This hollow piece carries the wrist of a heavy robot 200 mm ahead of the forearm, face to face, and lets three nested drive shafts, 40 mm across outside, turn along its axis. Behind it the forearm offers a 256 mm flange with a 180 mm pilot bore 7 mm deep and twenty M10 threads on a 234 mm circle; in front, the wrist housing has a 242 mm rim, a 179.94 mm spigot 6 mm long and twenty M8 screws on a 226 mm circle that arrive from the front and reach 15 mm in. Both circles begin 9° from the horizontal. It sees about 5,000 N m of bending in motion and 2,400 N m of torsion, at up to 40 °C in foam dust, and 300 are made a year.

Weight out here loads the elbow and shoulder, so this is aluminium, and at this volume a sand casting round a core. It is round throughout, so both ends are turned and the holes drilled in a jig.

The rear screws have to go in from outside. I draw the body in to 216 mm behind the flare, which leaves 1 mm beside the M10 heads. A sand-cast skin can stray by as much, and a cast fillet at its root would lift the heads, so the waist and the flange's front face are turned as well. The waist runs from the 15 mm flange to 58 mm, long enough to bring an M10 × 30 in sideways and push it home.

The waist is also the weakest section: 216 mm outside and 188 inside give 421,000 mm³, so 5,000 N m makes 12 MPa. The 14 mm wall is there for stiffness. In front the body flares to 242 mm to meet the housing, and the end thickens inward over 26 mm to hold the M8 threads. A 179.94 mm spigot and a 180 mm socket centre the joints.

CAD program (build123d, mm):

```python
"""Arm extension, standing on its rear face: z points forward along the shafts, x is horizontal and y points up."""

import math
from collections import namedtuple
from functools import cache
from build123d import *

X, Y, Z = Vector(1, 0, 0), Vector(0, 1, 0), Vector(0, 0, 1)
ORIGIN = (0, 0, 0)
EXTENSION_LENGTH = 200
PITCH = {3: 0.5, 4: 0.7, 5: 0.8, 6: 1, 8: 1.25, 10: 1.5, 12: 1.75, 16: 2, 20: 2.5, 24: 3}
CLEAR = {3: 3.4, 4: 4.5, 5: 5.5, 6: 6.6, 8: 9, 10: 11, 12: 13.5, 16: 17.5, 20: 22, 24: 26}
PLAY = 0.06  # off every pilot and running shaft
Holes = namedtuple("Holes", "up at d depth kind fine", defaults=("drill", None))


def facing(at, up):
    """The plane through a point that looks along up; its x is the part's x, or y if it looks along x."""
    return Plane(at, x_dir=Y if abs(Vector(up).X) > 0.999 else X - Vector(up) * Vector(up).X, z_dir=up)


def place(at, up=Z, turn=0):
    return facing(at, up).location * Rot(0, 0, turn)


def polar(radius, angle):
    return radius * math.cos(math.radians(angle)), radius * math.sin(math.radians(angle))


def spots(at, up, points):
    return [tuple(facing(at, up).from_local_coords(p)) for p in points]


def circle_of(at, up, pcd, count, start=None):
    """A bolt circle, straddling the plane's x unless it has a start angle."""
    start = 180 / count if start is None else start
    return spots(at, up, [polar(pcd / 2, start + 360 * k / count) for k in range(count)])


def closed(arcs):
    """The face inside arcs (start, middle, end) that straight lines join."""
    edges = []
    for (a, m, b), following in zip(arcs, arcs[1:] + arcs[:1]):
        if (b - a).length > 1e-6:
            edges.append(Edge.make_three_point_arc(a, m, b))
        if (following[0] - b).length > 1e-6:
            edges.append(Edge.make_line(b, following[0]))
    face = Face(Wire(edges))
    return face if face.normal_at().Z > 0 else closed([arc[::-1] for arc in arcs[::-1]])


def outline(corners):
    """A polygon of corners (u, v) or (u, v, radius)."""
    points, arcs = [Vector(c[0], c[1]) for c in corners], []
    for k, (p, corner) in enumerate(zip(points, corners)):
        if len(corner) < 3:
            arcs.append((p, p, p))
            continue
        back, on = (points[k - 1] - p).normalized(), (points[(k + 1) % len(points)] - p).normalized()
        half, r = math.acos(back.dot(on)) / 2, corner[2]
        arcs.append((p + back * (r / math.tan(half)), p + (back + on).normalized() * (r / math.sin(half) - r), p + on * (r / math.tan(half))))
    return closed(arcs)


def oblong(u0, u1, v0, v1, radius=0):
    return outline([(u, v, radius) if radius else (u, v) for u, v in ((u0, v0), (u1, v0), (u1, v1), (u0, v1))])


def plate(sketch, thickness, at=ORIGIN, up=Z, draft=0, edge=0):
    """A sketch extruded along up, with draft, and a radius round its far face."""
    with BuildPart() as part:
        extrude(sketch, thickness, taper=draft)
        if edge:
            fillet(part.faces().sort_by(Axis.Z)[-1].edges(), edge)
    return place(at, up) * part.part


def turned(profile, at=ORIGIN, up=Z):
    """A profile of corners (radius, height) revolved about up."""
    with BuildPart() as part:
        revolve(Plane.XZ * outline(profile), Axis.Z)
    return place(at, up) * part.part


def rod(d, length, at=ORIGIN, up=Z):
    return Solid.make_cylinder(d / 2, length, facing(at, up))


def cut(*shapes):
    add(list(shapes), mode=Mode.SUBTRACT)


def cutter(feature):
    """The room that a seat or hole takes, standing on its own origin."""
    r = feature.d / 2
    if isinstance(feature, Holes):
        if feature.kind != "tap":
            return rod(feature.d, feature.depth, (0, 0, -feature.depth))
        pitch = feature.fine or PITCH[feature.d]
        core, floor = round(feature.d - pitch + 0.01, 1) / 2, -feature.depth - 2 * pitch
        return turned([(0, 0), (r, 0), (r, -feature.depth), (core, -feature.depth), (core, floor), (0, floor)])
    if feature.size:
        w, h = feature.size
        return plate(oblong(-w / 2, w / 2, -h / 2, h / 2, r), feature.height)
    mouth = [(r, feature.height - feature.lead)] * bool(feature.lead) + [(r + feature.lead, feature.height)]
    return turned([(0, 0), (r, 0), *mouth, (0, feature.height)])


def machine(*features):
    cut(*[place(at, feature.up) * room for feature in features for room in [cutter(feature)] for at in feature.at])


ARM_FLANGE_D, ARM_PCD, SPIGOT_D, SPIGOT_LENGTH = 256, 234, 180, 6
EXTENSION_FLANGE = 15
HOUSING_D = 242
HOUSING_PCD = 226
EXTENSION_SKIN = [(ARM_FLANGE_D / 2, EXTENSION_FLANGE), (108, EXTENSION_FLANGE), (108, 58, 60), (HOUSING_D / 2, 112, 250), (HOUSING_D / 2, EXTENSION_LENGTH)]
EXTENSION_ROOM = [(84, EXTENSION_LENGTH - 26, 4), (107, EXTENSION_LENGTH - 32, 8), (107, 114, 150), (94, 58, 40), (94, 32, 15), (78, 16, 6)]
EXTENSION_HOLES = Holes(-Z, circle_of(ORIGIN, Z, ARM_PCD, 20), CLEAR[10], EXTENSION_FLANGE)
HOUSING_BOLTS = Holes(Z, circle_of((0, 0, EXTENSION_LENGTH), Z, HOUSING_PCD, 20), 8, 18, "tap")
SPIGOT = [((SPIGOT_D - PLAY) / 2 - 1, -SPIGOT_LENGTH), ((SPIGOT_D - PLAY) / 2, 1 - SPIGOT_LENGTH), ((SPIGOT_D - PLAY) / 2, 0)]
EXTENSION_SOCKET = [(SPIGOT_D / 2 + 1, EXTENSION_LENGTH), (SPIGOT_D / 2, EXTENSION_LENGTH - 1), (SPIGOT_D / 2, EXTENSION_LENGTH - SPIGOT_LENGTH - 1), (84, EXTENSION_LENGTH - SPIGOT_LENGTH - 1)]


@cache
def make_arm_extension():
    with BuildPart() as extension:
        add(turned([(78, -SPIGOT_LENGTH), *SPIGOT, (ARM_FLANGE_D / 2, 0), *EXTENSION_SKIN, *EXTENSION_SOCKET, *EXTENSION_ROOM]))
        machine(EXTENSION_HOLES, HOUSING_BOLTS)
    return extension.part


result = make_arm_extension()
```
